When a fitter re-zeros the robot's first axis, a spring plunger on the turning column has to find one exact angle on the fixed base. This part gives it that angle.

Take the machined top of the cast-iron base as zero height. The part stands in a 12 H7 hole, 22 mm deep, 252 mm from the axis, on a spot face 20 mm across. The plunger's tip passes over that point at a height of 79.5 mm, moving along the circle, and should run 1 mm above the part. The tip is a cone 2.4 mm across.

A stop lug on the column sweeps past inside a radius of 241 mm. The only load is the plunger's spring. The air is dusty, and the part must never need adjusting. We need 800 a year.

The plunger fixes the height: 79.5 less the 1 mm gap puts the top 78.5 mm above the base. A 90° notch, 1.5 mm deep and 3 mm wide at the top, runs across the end. It points at the axis, so the plunger crosses it squarely and its lowest point marks one angle.

The body is 16 mm thick. It comes no nearer the axis than 244 mm, which leaves 3 mm to the lug. It also gives a shoulder round the 12 mm shank, and that shoulder sets the height without measuring.

The shank is 12.04 mm and is pressed in, so nothing can work loose. It is 20 mm long in a 22 mm hole, so the shoulder lands before the shank reaches the bottom.

I turn it from stainless 303 bar and cut the notch with a chamfer mill. The steel needs no coating, which would round the notch and change its depth.

The model, in FreeCAD:

```python
"""Notch post. z = 0 is the lower end of the shank, so the machined top of the base lies at z = 20; the notch runs along x, the radius from the robot's axis."""

import FreeCAD as App
import Part
from FreeCAD import Vector

LEAD = 0.5  # lead-in chamfer of seats, spigots and shaft ends
TIGHT, NOTCH = 0.04, 1.5  # interference of pressed pins; depth of the 90 degree notch
NOTCH_POST = [(12 + TIGHT, 20), (16, 78.5)]  # steps (diameter, length)

(shank_d, shank_length), (post_d, post_length) = NOTCH_POST
shank_r, post_r = shank_d / 2, post_d / 2
length = shank_length + post_length

# half section (radius, z), with a lead-in on every edge that stands out
points = [
    (0, 0),
    (shank_r - LEAD, 0),
    (shank_r, LEAD),
    (shank_r, shank_length),
    (post_r - LEAD, shank_length),
    (post_r, shank_length + LEAD),
    (post_r, length - LEAD),
    (post_r - LEAD, length),
    (0, length),
]
section = Part.makePolygon([Vector(r, 0, z) for r, z in points + points[:1]])
pin = Part.Face(section).revolve(Vector(0, 0, 0), Vector(0, 0, 1), 360)

notch = Part.makePolygon([
    Vector(-post_d, 0, length - NOTCH),
    Vector(-post_d, 2 * NOTCH, length + NOTCH),
    Vector(-post_d, -2 * NOTCH, length + NOTCH),
    Vector(-post_d, 0, length - NOTCH),
])
pin = pin.cut(Part.Face(notch).extrude(Vector(2 * post_d, 0, 0)))

result = pin
Part.show(result)
```
